On a mobile robot, four upright archive boxes ride on a raised shelf. This part is its floor. Datum: centre of the floor; x across, y to the rear.

- It stands on a pedestal 270 x 98 mm with M3 threads at x ±122, y ±30.
- Boxes 55 wide and 220 deep slide in from the front at x ±40 and ±120. Their undersides rub on the floor, so nothing may stand up there.
- A plastic guide, 332 mm wide from y -120 to 116, lies on the floor.
- Five dividers stand on the guide. Their M3 screws pass through it at x -161.5, -81.5, -1.5, 78.5 and 161.5, each at y -92, -2 and 88. They must hold without nuts.
- A gripper stops 1 mm in front of the floor's front edge, which must lie between y -125 and -121.
- A box pushed too far must not fall off the back.
- Load: 80 N in all.

50 a year.

The floor overhangs its pedestal by 73 mm at the front, carries 80 N and has to hold fifteen small threads. The threads decide the gauge: 3.04 mm of DC01 gives six turns of M3. Laser cutting places all holes in one program.

If all 80 N stood at the front edge, stress would be 80 x 73 / 511 = 11 MPa and the sag under 0.1 mm, so no ribs are needed.

The floor is 332 x 245 mm, with its front edge at y = -122.5. The four pedestal screws lie in the boxes' paths, so their holes are countersunk and the heads end 0.2 mm below the surface.

At the back the sheet turns up into a lip 30 mm high. It stops a box that has ridden over the guide, and it stiffens the floor across its width. This is the only bend.

Four notches, 17 mm wide and 6 mm deep, are cut in the front edge, one before each box. The edges are broken on the mill, and the piece is painted.

The part in CadQuery (millimetres):

```python
"""Tray."""

import cadquery as cq

STRIP = 3.04
CLEAR = {2: 2.4, 2.5: 2.9, 3: 3.4, 4: 4.5, 5: 5.5, 6: 6.6, 8: 9, 10: 11}
SUNK_HEAD = {3: (6.72, 1.86, 2), 4: (8.96, 2.48, 2.5)}
SINK = 0.2  # a countersunk head lies this far below the floor's surface
PEDESTAL_W = 270
TRAY_W, TRAY_L, TRAY_LIP = 332, 245, 30
DIVIDER_PITCH = 80
DIVIDER_SCREWS = (-90, 0, 90)
TRAY_NOTCH = (17, 6)
DIVIDER_Y, DIVIDER_LIP = -2, 12  # the lips leave 68 for a box and the open fingers beside it
SLOTS = [(k - 1.5) * DIVIDER_PITCH for k in range(4)]
TRAY_SCREWS = (PEDESTAL_W - 2 * 13, 60)


def divider_screws():
    """Four dividers turn their lips to the left; the last turns them to the right."""
    first = DIVIDER_LIP - TRAY_W / 2
    inset = 4.5 - DIVIDER_LIP
    xs = [first + k * DIVIDER_PITCH + inset for k in range(4)] + [-first - inset]
    return [(x, DIVIDER_Y + y) for x in xs for y in DIVIDER_SCREWS]


y = TRAY_L / 2

# The bend has an inner radius of STRIP
tray = (
    cq.Workplane("YZ")
    .moveTo(-y, 0)
    .lineTo(y - STRIP, 0)
    .tangentArcPoint((y + STRIP, 2 * STRIP), relative=False)
    .lineTo(y + STRIP, TRAY_LIP)
    .lineTo(y, TRAY_LIP)
    .lineTo(y, 2 * STRIP)
    .tangentArcPoint((y - STRIP, STRIP), relative=False)
    .lineTo(-y, STRIP)
    .close()
    .extrude(TRAY_W / 2, both=True)
)

notches = (
    cq.Sketch()
    .push([(x, -y) for x in SLOTS])
    .rect(TRAY_NOTCH[0], 2 * TRAY_NOTCH[1])
    .reset()
    .vertices()
    .fillet(3)
)
tray = tray.cut(cq.Workplane("XY").placeSketch(notches).extrude(STRIP, both=True))

result = (
    tray.copyWorkplane(cq.Workplane("XY", origin=(0, 0, STRIP)))
    .rarray(*TRAY_SCREWS, 2, 2)
    .cskHole(CLEAR[3], SUNK_HEAD[3][0] + 2 * SINK, 90)
    .pushPoints(divider_screws())
    .hole(3)
)
```
